Once a drone's folding arm is open and its knob is let go, this pin snaps across the joint and keeps it there, carrying 850 N in shear at full thrust. Heights count outward from the outer face of a 10 mm cheek. The pin slides in a guide bored 7.0 mm from -10 to +2, then 6 mm wide up to 7.5, then 4.2 mm through an end wall up to 9. It enters a hardened bush, bore 7.2, whose mouth is at -10.3 and which is 5.5 deep. A spring of 5.6 mm outside and 4.6 inside diameter pushes it inward from the end wall and needs 10.5 mm when locked. A knob with 5 mm of M3 thread rests on the guide at 9. Pulling it 5 mm must free the arm without the pin coming out. Wet and dusty; 1,200 a year.

Repeated sliding and a hard edge load call for a hard pin that doesn't rust, so it is turned from 420 stainless bar, hardened to 48 HRC and ground where it bears. The body is 6.97 mm, which leaves 0.03 in the guide. It reaches 4.5 mm into the bush. Less the 0.5 mm lead-in, 850 N bears on 7 x 4 mm, about 30 MPa; shear is only 22.

At -3 the pin steps down to a 4 mm stem. That shoulder does two jobs: the spring sits on it, and after 5 mm of travel it meets the step in the guide at +2, so the pin can't be pulled out. The tip is then at -9.8, just inside the cheek.

The stem passes the 4.2 mm hole and ends at 9, where the knob seats. A short 2.3 mm relief lets the M3 thread run out, and the end stands 1 mm proud of the knob.

The part in CadQuery (millimetres):

```python
"""Lock pin. In the lock's pin, guide and knob z = 0 is the outer face of the cheek, and the arm is locked."""

import cadquery as cq

LEAD_IN = 0.5
CHEEK_T = 10
CHEEK_PLAY = 0.3
LOCK_D = 7
LOCK_PLAY = 0.03
LOCK_IN = 4.5
LOCK_SHOULDER = -3
LOCK_STEM_D, LOCK_M, LOCK_RELIEF, LOCK_RELIEF_D, LOCK_STUB = 4, 3, 1.2, 2.3, 1
GUIDE_H = 9
KNOB_END = 5


def turned(points):
    """A flat profile of (radius, height), revolved about z."""
    return cq.Workplane("XZ").polyline(points).close().revolve(360, (0, 0), (0, 1))


LOCK_TIP, LOCK_TOP = -CHEEK_T - CHEEK_PLAY - LOCK_IN, GUIDE_H + KNOB_END + LOCK_STUB

r, stem, neck, end, relief = (LOCK_D - LOCK_PLAY) / 2, LOCK_STEM_D / 2, LOCK_RELIEF_D / 2, LOCK_M / 2, GUIDE_H + LOCK_RELIEF
pin = turned([(0, LOCK_TIP), (r - LEAD_IN, LOCK_TIP), (r, LOCK_TIP + LEAD_IN), (r, LOCK_SHOULDER), (stem, LOCK_SHOULDER), (stem, GUIDE_H),
              (neck, GUIDE_H), (neck, relief), (end, relief), (end, LOCK_TOP - 0.3), (end - 0.3, LOCK_TOP), (0, LOCK_TOP)])

result = pin
```
